- Joins a damper's lower eye to a wheel arm. The eye rocks up to about 5 degrees each way whenever the robot crosses a joint in the floor.
- The eye has an 8 mm bore and is 10 wide. It sits between two aluminium lugs, reamed 8 mm, that measure 32 over their outer faces.
- Measured from the middle of the eye, a brake housing stands 20 mm away on one side.
- The force is up to 150 N from the spring and about 300 N on the damper's stops.
- It must come out with hand tools when a damper is changed.
- Indoor use, no lubrication. 1,600 a year.

Strength doesn't settle this pin: 300 N over two 8 mm sections is 3 N/mm². Wear does, since the eye rocks on it dry. So it is C45, turned, hardened and ground to 7.96 mm, which slides into the 8 mm bores by hand; blackening slows rust indoors.

The brake leaves only 4 mm beyond the lug's face. A split pin with its bent legs would be tight there, so a flat E-clip at each end holds the pin. The grooves are 6 mm in diameter and 0.75 wide, and their inner edges are 32.2 apart, which gives 0.2 mm of play over the lugs. The pin ends 18.7 mm from the middle, 1.3 mm short of the brake. Both ends are alike, with a 0.4 mm chamfer, so it can't be fitted the wrong way round.

The part in CadQuery (millimetres):

```python
"""Damper pin."""

import cadquery as cq

BLOCK_W = 32
PIN_D, PIN_PLAY, CLIP_GROOVE, CLIP = 8, 0.04, 6, 0.7


def turned(profile):
    """A profile of radius and height, revolved about z."""
    return cq.Workplane("XZ").polyline(profile).close().revolve(360, (0, 0, 0), (0, 1, 0))


DAMPER_CLIP_Y = BLOCK_W / 2 + 0.1


def pin_end(at):
    """From an E-clip's groove (DIN 6799) to the chamfered tip."""
    r, groove, wide = (PIN_D - PIN_PLAY) / 2, CLIP_GROOVE / 2, CLIP + 0.05
    return [(r, at), (groove, at), (groove, at + wide), (r, at + wide), (r, at + 2.2), (r - 0.4, at + 2.6)]


DAMPER_PIN = pin_end(DAMPER_CLIP_Y)

tip = DAMPER_PIN[-1][1]

result = turned([*DAMPER_PIN, (0, tip), (0, -tip), *((r, -z) for r, z in DAMPER_PIN[::-1])])
```
